- Job: carry a 35 kg motor above a vertical pump and press the pump's head cover down.
- Datum: the cover's rim, on which the stool sits; heights upward.
- Cover: rim 183.9 mm across; its dome rises inside a 170 mm circle, with an 83 mm radius centred 6 below the datum, to a 46 mm crown at 76; a plug sits on its left and right.
- Four M16 staybolts on a 144 mm square, ends at 44; washer and nut take 18.
- Motor: face at 188, 160 mm flange, 110 spigot 3.5 deep, four M8 on a 130 circle.
- Coupling: turns within 37 mm radius, from 98 to 166; fitted from left and right.
- Shaft seal, 47 mm across corners, lifts out through the top.
- Two sheet guards, left and right: flats 31 mm from the axis, M4 screws 48 to each side at 108.
- Rating plate at the front, 62 × 46, rivets 54 apart.
- Loads: 14 kN per staybolt, an estimated 25 hot; 13 N m; running at 48.3 Hz.
- Damp air. 5,000 a year.

Grey iron, sand cast and painted, suits a stiff dry part with windows, which a core forms.

Two legs, front and back, leave both sides open for the coupling. They lean in by 18° from a 216 mm square plate to the 160 mm top, and are 72 wide at the ends, 70 at the waist and 5 thick, measured level. Two 4 mm ribs behind each leg stiffen it and take the guard screws; that is thread enough for M4. Iron this thin can chill hard, so the foundry must inoculate it. I ask the rating plate's designer for rivets 4 mm long, as 6 mm ones would break out behind the leg.

The staybolts pull outside the rim that the stool sits on, so they bend the plate, and the legs' roots feel it. I make the plate 30 thick and blend the legs in with R16 at the sides and R10 behind. With 8 mm legs I estimate about 150 MPa there when hot, in iron good for some 200. Thinner legs yield more easily to the plate's bend but also hold it less, so the stress may move either way; this needs measuring.

The 74 mm top bore lets the seal out. The register is 184 mm and 5 deep.

The weak point is rocking along the pipe. With legs and ribs of 8 mm, and legs 76 wide at the ends, I estimate it at 44 to 47 Hz, only 3 to 9% below running speed: the motor would shake close to resonance. Thicker legs would bring it nearer still, so I make legs and ribs thin. Halfway up, a leg with its ribs then has a second moment of area of 36 cm⁴ against this sway, not 57, and gives 1.6 times as much. I estimate that the 8 mm ones give 30% of the sway; that share grows to 48, the whole from 100 to 118, and the rocking falls by √1.18 to between 40.5 and 43.3 Hz, 10 to 16% clear. A knock test on a built pump must show 43.5 Hz or less, and the stress at the roots must be measured on these thinner legs.

CAD program (FreeCAD, mm):

```python
"""Motor stool. Its heights start at its underside, 5 below the cover's rim.

SLEEVE_Z, COVER_Z, STOOL_Z, MOTOR_Z and GUARD_Z start at the pump's foot.
"""

from math import cos, radians, sin, tan
import FreeCAD as App
import Part
from FreeCAD import Vector

DRAFT = 1.5
CAST_R = 3
M4 = 4
M8_CLEAR = 9
M8_HEAD = 14.5
STAY_PITCH = 144
STAY_HOLE = 17
SLEEVE_L = 180
SLEEVE_Z = 136
RIM_D = 184
COVER_Z = SLEEVE_Z + SLEEVE_L
COVER_RIM = 6
CROWN_TOP = 82
STOOL_Z, MOTOR_Z, PLATE_W, PLATE_T, PLATE_R = 317, 510, 216, 30, 34
STOOL_H = MOTOR_Z - STOOL_Z
TOP_D, TOP_T, COLLAR_D, COLLAR_T = 160, 10, 140, 9  # the collar stays within the 160 flange
LEG_TOP = STOOL_H - TOP_T - COLLAR_T
LEG_W, WAIST_W, WAIST_Z = 72, 70, 93
LEG_FOOT, LEG_LEAN, LEG_T, RIB_X, RIB_Y, RIB_T = 98, 18, 5, 31, 39, 4  # thin, so that the motor rocks well below running speed
ROOT_R, HEEL_R = 16, 10  # the staybolts bend the plate, so a leg blends into it widely at the sides and behind
STOOL_BORE, TOP_BORE, SPOT_D, SPOT_H = 170, 74, 32, 1
MOTOR_SPIGOT, MOTOR_SPIGOT_H, MOTOR_PCD = 110, 4, 130
REGISTER_H = COVER_Z + COVER_RIM - STOOL_Z
TAG_UP = 36
BUMP_W = 24
BUMP_H = 8
BUMP_UP = 32
RIVET_PITCH = 54
RIVET_D = 2.5
RIVET_L = 4  # a longer one would break out behind the leg
GUARD_Z = 388
GUARD_SCREW_PITCH = 96
GUARD_SCREW_Z = 42
X, Y, Z = Vector(1, 0, 0), Vector(0, 1, 0), Vector(0, 0, 1)
XZ = App.Placement(Vector(), App.Rotation(X, 90))
YZ = App.Placement(Vector(), App.Rotation(Vector(1, 1, 1), 120))
TAG = App.Placement(Vector(0, -LEG_FOOT, PLATE_T), App.Rotation(X, 90 - LEG_LEAN)) * App.Placement(Vector(0, TAG_UP, 0), App.Rotation())


def outline(points, plane=XZ):
    """A face through corners (u, v), or (u, v, radius) where they are round."""
    corners = [plane.multVec(Vector(p[0], p[1], 0)) for p in points]
    bends = []
    for i, corner in enumerate(corners):
        if len(points[i]) == 2:
            bends.append([corner])
            continue
        radius = points[i][2]
        back = (corners[i - 1] - corner).normalize()
        ahead = (corners[(i + 1) % len(corners)] - corner).normalize()
        half = back.getAngle(ahead) / 2
        inward = (back + ahead).normalize()
        bends.append([
            corner + back * (radius / tan(half)),
            corner + inward * (radius / sin(half) - radius),
            corner + ahead * (radius / tan(half)),
        ])
    edges = []
    for i, bend in enumerate(bends):
        edges.append(Part.LineSegment(bends[i - 1][-1], bend[0]).toShape())
        if len(bend) == 3:
            edges.append(Part.Arc(*bend).toShape())
    return Part.Face(Part.Wire(edges))


def mirrored(edge):
    """These corners, and their mirror images in u = 0."""
    return edge + [(-u, *rest) for u, *rest in edge[::-1]]


def both_ways(face, reach):
    """The face extruded by this vector, and as far backwards."""
    return face.translated(reach * -1).extrude(reach * 2)


def edges_at(shape, z):
    """The edges centred at this height."""
    return [e for e in shape.Edges if abs(e.CenterOfMass.z - z) < 0.01]


def motor_stool_casting():
    def leg(z):
        return LEG_FOOT - (z - PLATE_T) * tan(radians(LEG_LEAN))

    toe, sunk = LEG_FOOT + CAST_R, PLATE_T - 1
    foot = [(LEG_FOOT - LEG_T, PLATE_T, HEEL_R), (RIB_Y, PLATE_T), (RIB_Y, sunk), (toe, sunk), (toe, PLATE_T), (LEG_FOOT, PLATE_T, CAST_R)]
    edge = [(LEG_W, sunk), (LEG_W, PLATE_T), (LEG_W / 2, PLATE_T, ROOT_R), (WAIST_W / 2, WAIST_Z, 300), (LEG_W / 2, LEG_TOP)]
    side = outline([*foot, (leg(LEG_TOP), LEG_TOP), (leg(LEG_TOP) - LEG_T, LEG_TOP)], YZ)
    one_leg = both_ways(side, X * LEG_W).common(both_ways(outline(mirrored(edge)), Y * PLATE_W))
    legs = [one_leg, one_leg.mirror(Vector(), Y)]

    # two behind each leg carry the guards
    behind = TAG * App.Placement(Vector(0, 0, 0.2 - LEG_T * cos(radians(LEG_LEAN))), App.Rotation(X, -90))
    along = behind.Rotation.multVec(Z * STOOL_H)
    gaps = []
    for i in (-1, 0, 1):
        middle, half = i * (2 * RIB_X - RIB_T), RIB_X - RIB_T
        gap = outline([(middle - half, 0, CAST_R), (middle + half, 0, CAST_R),
                       (middle + half, LEG_FOOT, CAST_R), (middle - half, LEG_FOOT, CAST_R)], behind)
        gaps.append(both_ways(gap, along))
    web = outline([(-RIB_Y, PLATE_T - 10), (LEG_T / 2 - leg(PLATE_T - 10), PLATE_T - 10),  # rooted halfway into the leg
                   (LEG_T / 2 - leg(LEG_TOP), LEG_TOP), (-RIB_Y, LEG_TOP)], YZ)
    one_side = both_ways(web, X * (RIB_X + CAST_R)).cut(gaps)
    ribs = [one_side, one_side.mirror(Vector(), Y)]

    sections = []
    for z in (0, PLATE_T):
        inset = (PLATE_T - z) * tan(radians(DRAFT))
        half, radius = PLATE_W / 2 - inset, PLATE_R - inset
        square = mirrored([(half, -half, radius), (half, half, radius)])
        sections.append(outline(square, App.Placement(Z * z, App.Rotation())).OuterWire)
    plate = Part.makeLoft(sections, True, True)
    plate = plate.makeFillet(2 * CAST_R, edges_at(plate, 0))
    plate = plate.makeFillet(CAST_R, edges_at(plate, PLATE_T))

    top = outline([(0, LEG_TOP), (COLLAR_D / 2, LEG_TOP, 1), (COLLAR_D / 2, STOOL_H - TOP_T, CAST_R), (TOP_D / 2, STOOL_H - TOP_T),
                   (TOP_D / 2, STOOL_H - 1), (TOP_D / 2 - 1, STOOL_H), (0, STOOL_H)]).revolve(Vector(), Z, 360)
    bore = outline([(0, 0), (STOOL_BORE / 2, 0), (STOOL_BORE / 2, PLATE_T + 5), (RIB_Y, CROWN_TOP), (0, CROWN_TOP)]).revolve(Vector(), Z, 360)

    bump_r = (BUMP_W**2 / 4 + BUMP_H**2) / (2 * BUMP_H)
    slope = tan(radians(40))
    upper = outline([(-slope, -1), (2 * slope, 2), (BUMP_W, 2), (BUMP_W, -1)], YZ)
    bump = Part.makeCone(bump_r, bump_r - 1.5 * slope, 1.5, Vector(0, BUMP_H - bump_r, 0)).common(both_ways(upper, X * BUMP_W))
    bump.Placement = TAG * App.Placement(Vector(0, BUMP_UP, 0), App.Rotation())

    casting = plate.fuse([top, *legs])
    casting = casting.makeFillet(CAST_R, [e for e in edges_at(casting, LEG_TOP) if isinstance(e.Curve, Part.Line)])
    return (
        casting.fuse(ribs)
        .cut(bore)
        .cut(Part.makeCylinder(TOP_BORE / 2, TOP_T + COLLAR_T, Z * LEG_TOP))
        .fuse(bump)
    )


bolt = MOTOR_PCD / 2 * cos(radians(45))
motor_bolts = [Vector(x, y, STOOL_H - TOP_T) for x in (-bolt, bolt) for y in (-bolt, bolt)]
stays = [Vector(x, y, PLATE_T) for x in (-STAY_PITCH / 2, STAY_PITCH / 2) for y in (-STAY_PITCH / 2, STAY_PITCH / 2)]
guard_screws = [
    Part.makeCylinder(M4 / 2, 2 * RIB_X, Vector(-RIB_X, side * GUARD_SCREW_PITCH / 2, GUARD_Z - STOOL_Z + GUARD_SCREW_Z), X)
    for side in (-1, 1)
]
rivets = [
    Part.makeCylinder(RIVET_D / 2, RIVET_L + 0.5, TAG.multVec(Vector(x, 0, 0)), TAG.Rotation.multVec(-Z))
    for x in (-RIVET_PITCH / 2, RIVET_PITCH / 2)
]

result = (
    motor_stool_casting()
    .cut(Part.makeCylinder(RIM_D / 2, REGISTER_H))
    .cut(Part.makeCylinder(MOTOR_SPIGOT / 2, MOTOR_SPIGOT_H, Z * (STOOL_H - MOTOR_SPIGOT_H)))
    .cut([Part.makeCylinder(M8_CLEAR / 2, TOP_T, p) for p in motor_bolts])
    .cut([Part.makeCylinder(M8_HEAD / 2, 2 * COLLAR_T, p, -Z) for p in motor_bolts])
    .cut([Part.makeCylinder(STAY_HOLE / 2, PLATE_T, p, -Z) for p in stays])
    .cut([Part.makeCylinder(SPOT_D / 2, SPOT_H, p, -Z) for p in stays])
    .cut(guard_screws)
    .cut(rivets)
    .removeSplitter()
)
Part.show(result)
```
